Ten wires run along the axis of a robot joint, inside a motor shaft that spins at 2020 rpm. They need a guard that turns with the slow output and also carries its encoder ring. Heights are from the joint's output face.

- Output flange: 17 mm bore from −11 to +5 mm, with adhesive and a 3 mm pin, pressed in from one side to 7.7 mm from the axis, at −4 mm.
- Motor shaft: 19.5 mm bore from 9.5 to 115.4 mm. No contact allowed.
- Grease seal for an 18 mm shaft at 6 to 9 mm; its lip spins with the motor.
- Support bearing, 17 mm bore and 5 mm wide, starts at 116.2 mm.
- Encoder ring, 17.06 mm bore, ends at 137.6 mm. Its M3 set screw sits 2.5 mm below that end and must find the same angle again after service.
- Snap-in wire guards for a 15 mm bore at both ends.
- Yearly need: 3,000.

Between a 15 mm bore and a 19.5 mm spinning shaft there is little room, so the guard must be thin and run true. I turn it from drawn 304 stainless tube. The body is 18 mm across, with a 1.5 mm wall and 0.75 mm of air to the shaft. It is hard chromed, because the seal's lip rubs on it at motor speed.

The foot steps down to 16.9 mm, which leaves 0.05 mm a side for adhesive, and its shoulder stops on the flange at +5 mm. The pin hole is 3.1 mm, so that the pin doesn't force the tube off its axis while the adhesive cures.

From 116.2 mm the outside is 17.01 mm, a tight fit in the bearing's inner ring. The step there is no sound stop for the ring: inside its 0.2 mm chamfer the flat ends at 17.6 mm across, just where the ring's face begins behind its 0.3 mm corner. A square edge wouldn't help: the ring's corner may be as large as 0.6 mm, and then its face begins at 18.2 mm, outside the body. The seal's lip also needs the chamfer to slide over the step, and a thicker body wouldn't suit the 18 mm seal. So I have the ring pressed on with a sleeve that stops on the tube's end when the ring lies 16.4 mm below it, which puts the ring's lower face at 116.2 mm. A flat 0.3 mm deep over the last 5 mm takes the set screw, so the encoder ring goes back at its old angle.

The model, in OpenSCAD:

```openscad
// Large cable tube.

$fn = 96;
eps = 0.01;

TUBE_BOND = 0.1;  // the cable tube is bonded and pinned in a hub of the output flange
TUBE_PIN_HOLE = 3.1;
HUB_WALL = 5.2;
CLOCK_Z = 4;
RETAINER_T = 0.6;
BULKHEAD = 9;
STAR_Z = 3;
STAR_T = 2;
LINING_T = 1;
THRUST_T = 1.5;
DISC_CONE = 0.3;
COOLER_T = 3;
POST_H = 2.5;
BOARD_T = 1.6;
HEAD_H = 5.8;  // encoder read head
HEAD_GAP = 0.5;
ENCODER_T = 3;
ENCODER_COLLAR = 5;
SET_FLAT = 0.3;

// z = 0 is the joint's output face, and z runs toward the encoder ring.
foot = 16;
spline_z = 5;
spline_h = 15;
cross_h = 23.4;
brim_h = 3.6;
plate_h = 4;
stator_h = 40;
tube_d = 17;
tube_bore = 15;
discs = 4;
disc_t = 0.5;

foot_z = spline_z - foot;
cross_z = spline_z + spline_h;
brim_z = cross_z + cross_h;
plate_z = brim_z + brim_h;
seat_z = plate_z + plate_h;
stator_z = seat_z + 1;
stator_top = stator_z + stator_h;
bulkhead_z = stator_top + 1;
floor_z = bulkhead_z + BULKHEAD;
thrust_z = floor_z + STAR_Z + STAR_T + LINING_T;
motor_ring_z = thrust_z + THRUST_T + discs * disc_t + DISC_CONE + RETAINER_T;
shaft_top = motor_ring_z + ENCODER_T;
board_z = shaft_top + HEAD_GAP + HEAD_H;
cooler_z = board_z - POST_H - COOLER_T;
output_ring_z = board_z + BOARD_T + HEAD_H + HEAD_GAP;
tube_top = output_ring_z + ENCODER_T + ENCODER_COLLAR;

end_chamfer = 0.3;
step_chamfer = 0.2;


// Where the pin enters the flange's hub; it lies on the same side as the encoder ring's flat.
module tube_pin_hole() {
    translate([-tube_d / 2 - HUB_WALL, 0, -CLOCK_Z])
        rotate([0, 90, 0])
            cylinder(d = TUBE_PIN_HOLE, h = HUB_WALL + 3);
}

// The step at cooler_z is no stop for the bearing: a pressing sleeve sets its height from the tube's end.
module cable_tube_outline() {
    bore = tube_bore / 2;
    foot_r = (tube_d - TUBE_BOND) / 2;
    body = tube_d / 2 + 0.5;
    journal = tube_d / 2 + 0.005;
    c = end_chamfer;
    s = step_chamfer;
    polygon([
        [bore, foot_z + c], [bore + c, foot_z],
        [foot_r - c, foot_z], [foot_r, foot_z + c],
        [foot_r, spline_z], [body, spline_z],
        [body, cooler_z - s], [body - s, cooler_z],
        [journal, cooler_z],
        [journal, tube_top - c], [journal - c, tube_top],
        [bore + c, tube_top], [bore, tube_top - c]
    ]);
}

module cable_tube() {
    difference() {
        rotate_extrude() cable_tube_outline();
        // the flat that clocks the encoder ring
        translate([SET_FLAT - tube_d / 2 - 2, -tube_d / 2 - eps, tube_top - ENCODER_COLLAR])
            cube([2, tube_d + 2 * eps, ENCODER_COLLAR + eps]);
        tube_pin_hole();
    }
}

cable_tube();
```
